- The side strip of a gym seat's cover, between the top panel and the underside of the board.
- Seat outline: 401 mm long. It is 352 mm wide over the rear 150 mm, narrows to 236 mm at 280 mm and to 224 mm at the front. Corner radii are 70 mm at the ends and 150 mm between.
- Heights are from the board's underside. The top panel's edge hangs down to 31 mm, and this piece is sewn over it.
- The plywood board has a recess underneath, 1 mm deep and 20 mm wide, all round. A plastic panel closes it.
- Bare legs, sweat, disinfectant; users up to 150 kg.
- Replaceable with hand tools. 300 a year.

Sweat and disinfectant call for vinyl. On a knitted backing, 1 mm thick, it stretches round the corners and holds a seam. For 300 seats a year it is cut flat and sewn, with no tooling.

The band stands 37 mm high from the board's underside, so it overlaps the top panel by 6 mm for the stitching. The seam therefore lies on the side of the seat, away from the sitter's thighs.

Below, the band turns under the board by 19 mm and is stapled there, where the 1 mm recess takes its thickness and the panel can lie flat. The turn-under runs all the way round. Tabs on the eight straight sides alone would leave more than half of the lower edge unheld, about 110 mm at each end corner, and the taut cover could pull it up off the board there.

Cloth turned under round a curve would bunch up: at a 70 mm corner the turned edge is about 30 mm too long, and at the 150 mm corners nearer the rear 8 mm. V-notches 6 mm wide at the edge take this out, six at each 70 mm corner and two at each of those 150 mm ones. The 150 mm corners at 280 mm curve inward, so there the edge has to spread by 7 mm instead, and two plain slits at each let it. All cuts are 17 mm deep and stop 2 mm short of the board's edge, so none shows on the side. The band is stapled between them. The program draws it in place, with the notches nearly closed and the slits spread open. Pulling the staples frees the cover for replacement.

CAD program (CadQuery, mm):

```python
"""Seat band. z = 0 is the underside of the 3 mm panel, so the board's underside is at z = 3."""

import cadquery as cq

PANEL_T = 3
COVER_T = 1
SEAM_Z = 40
TURN_UNDER = 20
NOTCH_W = 6  # at the edge of the flat cloth
SEAT_PAD = [(0, 176, 70), (150, 176, 150), (280, 118, 150), (401, 112, 70)]

UP = cq.Vector(0, 0, 1)


def pad_outline(half):
    """The pad's rounded outline, on the board's underside."""
    corners = [(cq.Vector(x, -y, PANEL_T), r) for x, y, r in half]
    corners += [(cq.Vector(x, y, PANEL_T), r) for x, y, r in half[::-1]]
    face = cq.Face.makeFromWires(cq.Wire.makePolygon([point for point, r in corners], close=True))
    for point, r in corners:
        vertex = min(face.Vertices(), key=lambda v: (v.Center() - point).Length)
        face = face.fillet2D(r, [vertex])
    return face.outerWire()


def pad_block(wires, rounding):
    """A block as high as the band, with its lower edge rounded."""
    block = cq.Workplane("XY").add(wires).toPending().extrude(SEAM_Z - PANEL_T)
    return block.faces("<Z").edges().fillet(rounding)


def pad_notches(outline):
    """Each cut round the corners, as a plane on the outline with x inward and z up; and its width once turned under."""
    centre = outline.Center()
    notches = []
    for edge in outline.Edges():
        if edge.geomType() == "LINE":
            continue
        change = TURN_UNDER * edge.Length() / edge.radius()  # in length, from the fold to the turned edge
        count = int(change / NOTCH_W) + 1
        for k in range(count):
            spot = (k + 0.5) / count
            middle = edge.positionAt(spot)
            inward = edge.tangentAt(spot).cross(UP)
            if inward.dot(centre - middle) < 0:
                inward = inward * -1
            hollow = inward.dot(edge.startPoint() - middle) < 0
            # A plain slit spreads open at a hollow corner; a V-notch closes at the others
            width = change / count if hollow else NOTCH_W - change / count
            notches.append((cq.Plane(middle, inward, UP), width))
    return notches


half = SEAT_PAD

t = COVER_T
outline = pad_outline(half)
inside = pad_block(outline.offset2D(-t), t).translate((0, 0, t))
opening = (
    cq.Workplane("XY")
    .add(outline.offset2D(-TURN_UNDER))
    .toPending()
    .extrude(2 * t, both=True)
)
part = pad_block(outline, 2 * t).cut(inside).cut(opening)
for place, width in pad_notches(outline):
    root, edge, past = 3 * t, TURN_UNDER, TURN_UNDER + t
    notch = (
        cq.Workplane(place)
        .moveTo(root, 0)
        .lineTo(edge, width / 2)
        .lineTo(past, width / 2)
        .lineTo(past, -width / 2)
        .lineTo(edge, -width / 2)
        .close()
        .extrude(2 * t, both=True)
    )
    part = part.cut(notch)

result = part
```
